The hand-held control of a mobile robot needs a front shell for its touch display, emergency stop and power button; 100 are built a year, for use with oily hands in a workshop. From the middle of the front face, the display module measures 246 × 176 mm, sits 24 mm to the left and is taped in from behind on its outer 6 mm, while the two buttons need 22 mm panel holes 133 mm to the right, the stop 10 mm and the power button 62 mm up. The back shell meets this one 7 mm behind the face on an outline of 330 × 214 mm with 22 mm corners, and six 2.9 mm tapping screws come in through its sides, 18 mm behind the face, at the middle and 80 mm above and below it, each needing something to bite into 160 mm from the middle.

A mould for a shell this size would never pay at 100 a year, so it is printed in PA12, which is tough and holds tapping screws.

The wall is 2.5 mm, and the front edge is rounded by 5 mm for the hands. The window is 234 × 164 mm, which leaves exactly the 6 mm border that the tape needs. The display lies behind the frame, so pressing on it loads the tape; a long press must be tested.

The screws lie 11 mm behind the parting line, where this shell has no wall of its own. Six lugs therefore reach back from the face into the other shell, 8 mm wide and 9 mm deep, with 2.3 mm pilot holes. No screw shows from the front.

The middle lug on the right stands close beside the stop button and leads a blow on it into the back shell. The button holes are 22.5 mm, since printed holes come out a little small.

CAD program (build123d, mm):

```python
"""Pendant front."""

import math
from collections import namedtuple
from functools import cache
from build123d import *

DOWN = (0, 0, -1)
CLEARANCE = {2.5: 2.9, 3: 3.4, 4: 4.5, 5: 5.5, 6: 6.6, 8: 9.0, 10: 11.0, 12: 13.0}
PANEL_HOLE = 22.3
PENDANT = (330, 214)
PENDANT_R = 22
PENDANT_TILT = 11
PENDANT_FACE, PENDANT_HUMP, PENDANT_FOOT, PENDANT_WALL = 7, 42, 32, 2.5
SCREEN, SCREEN_X, PENDANT_STOP, PENDANT_POWER = (246, 176), -24, (133, 10), (133, 62)
PENDANT_SCREW_PITCH = 80
PENDANT_SCREW_Z = -18
Drilling = namedtuple("Drilling", "at along d depth tap tap_depth sink ream counterbore pitch", defaults=(0, 0, 0, 0, None, 0))


def clear(at, along, m, thickness, counterbore=None):
    return Drilling(at, along, CLEARANCE[m], thickness + 1, counterbore=counterbore)


def mouth(hole, lift=0.0):
    """The place of a screw's head over a hole."""
    return Plane(Vector(hole.at) - Vector(hole.along) * lift, z_dir=-Vector(hole.along)).location


def drill(holes):
    """Cuts a list of holes, with their threads, countersinks, counterbores and drill points."""
    cutters = []
    for h in holes:
        r = (h.ream or h.d) / 2
        top = h.tap / 2 or r
        side = [(top, 0)]
        if h.sink:
            side = [(h.sink / 2 + 1, 1), (top, top - h.sink / 2)]
        if h.counterbore:
            side = [(h.counterbore[0] / 2, 0), (h.counterbore[0] / 2, -h.counterbore[1]), (top, -h.counterbore[1])]
        if h.tap:
            side += [(top, -h.tap_depth), (r, -h.tap_depth)]
        section = [(0, side[0][1]), *side, (r, -h.depth), (0, -h.depth - 0.6 * r)]
        cutters.append(mouth(h) * Solid.revolve(Face(Wire.make_polygon([(x, 0, z) for x, z in section])), 360, Axis.Z))
    add(cutters, mode=Mode.SUBTRACT)


def outline(points):
    """A sketch whose corners (u, v, r) are rounded by r."""
    with BuildSketch() as s:
        Polygon(*[p[:2] for p in points], align=None)
        for u, v, r in (p for p in points if len(p) == 3):
            fillet(s.vertices().sort_by_distance((u, v, 0))[0], r)
    return s.sketch


def slab(sketch, z0, z1, plane=Plane.XY, mode=Mode.ADD):
    extrude(plane.offset(z0) * sketch, z1 - z0, dir=plane.z_dir, mode=mode)


def block(x0, x1, y0, y1, z0, z1, r=0, mode=Mode.ADD):
    slab(outline([(x, y, r) if r else (x, y) for x, y in ((x0, y0), (x1, y0), (x1, y1), (x0, y1))]), z0, z1, mode=mode)


@cache
def pendant_body(wall=0.0):
    """z = 0 is the screen's side. The upper back tapers by the angle at which the pendant hangs."""
    x, y = PENDANT[0] / 2 - wall, PENDANT[1] / 2 - wall
    top = PENDANT_HUMP - (y + 1) * math.tan(math.radians(PENDANT_TILT))
    with BuildPart() as p:
        block(-x, x, -y, y, -PENDANT_HUMP - 1, -wall, r=PENDANT_R - wall)
        fillet(p.faces().sort_by(Axis.Z)[-1].edges(), 5 - wall)
        slab(outline([(-y - 1, 1), (-y - 1, wall - PENDANT_FOOT), (0, wall - PENDANT_HUMP, 60 - wall), (y + 1, wall - top), (y + 1, 1)]), -x - 1, x + 1, Plane.YZ, Mode.INTERSECT)
    return p.part


PENDANT_SCREWS = [clear((s * PENDANT[0] / 2, k * PENDANT_SCREW_PITCH, PENDANT_SCREW_Z), (-s, 0, 0), 3, 2 * PENDANT_WALL, (6.4, PENDANT_WALL)) for s in (-1, 1) for k in (-1, 0, 1)]
LUG_FACE = PENDANT[0] / 2 - 2 * PENDANT_WALL

with BuildPart() as p:
    add(pendant_body())
    add(pendant_body(PENDANT_WALL), mode=Mode.SUBTRACT)
    split(bisect_by=Plane.XY.offset(-PENDANT_FACE), keep=Keep.TOP)
    for h in PENDANT_SCREWS:  # lugs for the side screws
        block(*sorted(-h.along[0] * x for x in (LUG_FACE - 9, LUG_FACE)), h.at[1] - 4, h.at[1] + 4, PENDANT_SCREW_Z - 4, -2, r=1)
    block(SCREEN_X - SCREEN[0] / 2 + 6, SCREEN_X + SCREEN[0] / 2 - 6, 6 - SCREEN[1] / 2, SCREEN[1] / 2 - 6, -PENDANT_WALL, 0, r=2, mode=Mode.SUBTRACT)
    drill([Drilling((*at, 0), DOWN, PANEL_HOLE + 0.2, 4) for at in (PENDANT_STOP, PENDANT_POWER)] + [Drilling((-h.along[0] * LUG_FACE, *h.at[1:]), h.along, 2.3, 10) for h in PENDANT_SCREWS])

result = p.part
```
